This hub joins a robot's forearm to the reducer that rolls it. Datum is the reducer's output face; the forearm's face is 48 mm ahead.

- Reducer: 110 mm across, pilot 90 mm × 3 mm, twelve 4.5 mm holes on a 102 mm circle for screws from behind.
- Forearm: recess 44 mm across and 5.1 mm deep, six M6 threads on a 68 mm circle, and a 5 mm pin on that circle, midway between two threads, standing 6 mm out.
- Cable tube: 26 mm, through the centre. Its flange, 2 mm thick, lies at the bottom of that recess and must be held there.
- Support bearing: 100 × 125 × 13 mm, rear face at 31.5 mm, 0.03 mm tight on the hub. Its inner ring is 112 mm across. A loose spacer, 100.2 × 106 × 3.3 mm, sits on the hub between that ring and the forearm and keeps the ring in place, with 0.2 mm of play.

Peak torque is 86 N m. Bending reaches about 420 N m in an emergency stop. Keep it light; 300 a year.

Low weight and a stiff ring point to a cup of 6061 bar: a wall from 90 to 110 mm across, closed by a 10 mm web at the forearm. It is turned in two chuckings, drilled on the mill and hard-anodised with the fits masked.

The open end centres on the reducer's 90 mm pilot, and its wall takes twelve M4 threads. At the far end the outside steps down to a 100.03 mm journal. The step, at 31.5 mm, is the bearing's shoulder.

Six M6 screws go through the web from inside the cup, before the reducer closes it. Bending loads the worst one with 4 × 420 / (6 × 0.068) = 4.1 kN, below a preload of about 9 kN. Friction holds 6 × 9,000 × 0.034 × 0.15 = 275 N m, against 86.

A spigot 3 mm high centres the forearm and traps the tube's flange with 0.1 mm of play. The pin's hole is blind, 6.3 mm deep, so the pin cannot wander out.

The part in build123d (millimetres):

```python
"""J4 output hub."""

import math
from typing import NamedTuple
from build123d import *

LEAD_IN = 0.8
PILOT_PLAY = 0.02
PITCH = {3: 0.5, 4: 0.7, 5: 0.8, 6: 1, 8: 1.25, 10: 1.5, 16: 2}
CLEARANCE = {3: 3.4, 4: 4.5, 5: 5.5, 6: 6.6, 8: 9, 10: 11}
SUNK_HEAD, POINT = 2.24, 140  # head of ISO 10642 in diameters; drill point angle
GASKET_GAP = 0.8


def under(z, x=0, y=0):
    return Plane((x, y, z), (1, 0, 0), (0, 0, -1))


def rear(x, y=0, z=0):
    return Plane((x, y, z), (0, -1, 0), (-1, 0, 0))


def flipped(face):
    return Plane(face.origin, face.x_dir, -face.z_dir)


def bolt_circle(count, pcd, start=0):
    angles = [math.radians(start + 360 * k / count) for k in range(count)]
    return [(pcd / 2 * math.cos(a), pcd / 2 * math.sin(a)) for a in angles]


class Holes(NamedTuple):
    """Equal holes in a face whose z points out of the metal. kind: through, blind, flat or reamed."""
    face: Plane
    spots: list
    d: float
    depth: float
    kind: str = "through"
    thread: int = 0
    thread_depth: float = 0
    sink: float = 0


def threads(face, spots, d, depth, through=False):
    drilled = depth if through else math.ceil(depth + 2 * PITCH[d])
    return Holes(face, spots, round(d - PITCH[d] + 0.01, 1), drilled, "through" if through else "blind", d, depth)


class Screws(NamedTuple):
    """Equal screws. face is that of the tapped piece, z toward the heads; grip is what they clamp."""
    face: Plane
    spots: list
    d: int
    length: float
    grip: float
    standard: str = "ISO4762"

    def tapped(self, face=None, through=0):
        depth = through or math.ceil(self.length - self.grip + 1.6 * PITCH[self.d])
        return threads(face or self.face, self.spots, self.d, depth, bool(through))

    def under_gasket(self):
        """Their threads, where a gasket lies between the face and the tapped piece."""
        return self._replace(grip=self.grip + GASKET_GAP).tapped(self.face.offset(-GASKET_GAP))

    def clear(self, face=None):
        sink = round(SUNK_HEAD * self.d, 1) if self.standard == "ISO10642" else 0
        return Holes((face or self.face).offset(self.grip), self.spots, CLEARANCE[self.d], self.grip, sink=sink)


class Dowel(NamedTuple):
    """A clocking pin."""
    face: Plane
    spot: tuple
    d: int
    length: int

    @property
    def depth(self):
        return self.length / 2 + 0.3

    def hole(self, face=None):
        return Holes(face or self.face, [self.spot], self.d, self.depth, "reamed")

    def slip_hole(self, place):
        """Its hole in the mating piece, which stands at place."""
        face = Plane(place.inverse() * self.face.location * Pos(*self.spot))
        return Holes(flipped(face), [(0, 0)], self.d + PILOT_PLAY, self.depth, "reamed")


def outline(corners):
    """A polygon; a third number rounds that corner."""
    points = [c[:2] for c in corners]
    turn = sum(a[0] * b[1] - a[1] * b[0] for a, b in zip(points, points[1:] + points[:1]))
    with BuildSketch() as shape:
        Polygon(*(points if turn > 0 else points[::-1]), align=None)
        for x, y, *radius in corners:
            if radius:
                fillet(shape.vertices().sort_by_distance((x, y, 0))[0], radius[0])
    return shape.sketch


def turned(profile, face=Plane.XY):
    """A solid of revolution about the face's z, from corners (r, z)."""
    with BuildPart() as part:
        revolve(Plane.XZ * outline(profile), Axis.Z)
    return face.location * part.part


def drill(*patterns):
    for h in patterns:
        r, major = h.d / 2, (h.thread or h.d) / 2
        mouth = [(h.sink / 2, 0), (major, major - h.sink / 2)] if h.sink else [(major, 0)]
        step = [(major, -h.thread_depth), (r, -h.thread_depth)] if 0 < h.thread_depth < h.depth else []
        point = r / math.tan(math.radians(POINT / 2)) if h.kind in ("blind", "reamed") else 0
        cutter = turned([(0, 0), *mouth, *step, (r if step else major, -h.depth), (0, -h.depth - point)])
        add([h.face.location * Pos(*spot) * cutter for spot in h.spots], mode=Mode.SUBTRACT)


PILOT_H = 3


class StrainWave(NamedTuple):
    """Hollow-shaft unit; z runs from its fixed face toward the output."""
    d: float
    body: float
    body_length: float
    flange: float
    pilot: float
    out_pilot: float
    shaft: float
    bore: float
    shaft_out: float
    fixed_bolts: list
    out_bolts: list
    bolt: int


REDUCER_4 = StrainWave(110, 90, 34, 16, 60, 90, 36, 29, 29, bolt_circle(8, 77, 22.5), bolt_circle(12, 102, 15), 4)
J4_FIXED_X = 42
J4_BEARING = (100, 125, 13)
J4_BEARING_X = 123.5
J4_BEARING_PRESS = 0.03  # the aluminium journal shrinks more than the ring in the cold, and grows into its C3 clearance when warm
ROOT_X = 140
HUB_SPIGOT = 44
HUB_WEB = 10
J4_TUBE = (26, 22, 34)
J4_HUB_SCREWS = Screws(rear(ROOT_X), bolt_circle(6, 68, 30), 6, 20, HUB_WEB)
J4_DOWEL = Dowel(rear(ROOT_X), (34, 0), 5, 12)
J4_OUT_X = J4_FIXED_X + REDUCER_4.body_length + REDUCER_4.flange
HUB_L = ROOT_X - J4_OUT_X
J4_OUT_SCREWS = Screws(rear(J4_OUT_X), REDUCER_4.out_bolts, 4, 25, REDUCER_4.flange)


def output_hub_profile():
    r, bore_r, spigot, way = REDUCER_4.d / 2, REDUCER_4.out_pilot / 2, (HUB_SPIGOT - PILOT_PLAY) / 2, (J4_TUBE[0] + 0.2) / 2
    journal, shoulder = (J4_BEARING[0] + J4_BEARING_PRESS) / 2, J4_BEARING_X - J4_OUT_X
    return [(bore_r + LEAD_IN, 0), (r - LEAD_IN, 0), (r, LEAD_IN), (r, shoulder - 0.5), (r - 0.5, shoulder), (journal, shoulder), (journal, HUB_L - LEAD_IN), (journal - LEAD_IN, HUB_L),
            (spigot, HUB_L), (spigot, HUB_L + PILOT_H - 0.5), (spigot - 0.5, HUB_L + PILOT_H), (way, HUB_L + PILOT_H), (way, HUB_L - HUB_WEB), (bore_r, HUB_L - HUB_WEB), (bore_r, LEAD_IN)]


HUB_PLACE = flipped(rear(J4_OUT_X)).location
HUB_HOLES = {"reducer threads": J4_OUT_SCREWS.tapped(under(0)), "forearm screw holes": J4_HUB_SCREWS.clear(under(HUB_L)), "dowel hole": J4_DOWEL.slip_hole(HUB_PLACE)}

with BuildPart() as hub:
    add(turned(output_hub_profile()))
    drill(*HUB_HOLES.values())

result = hub.part
```
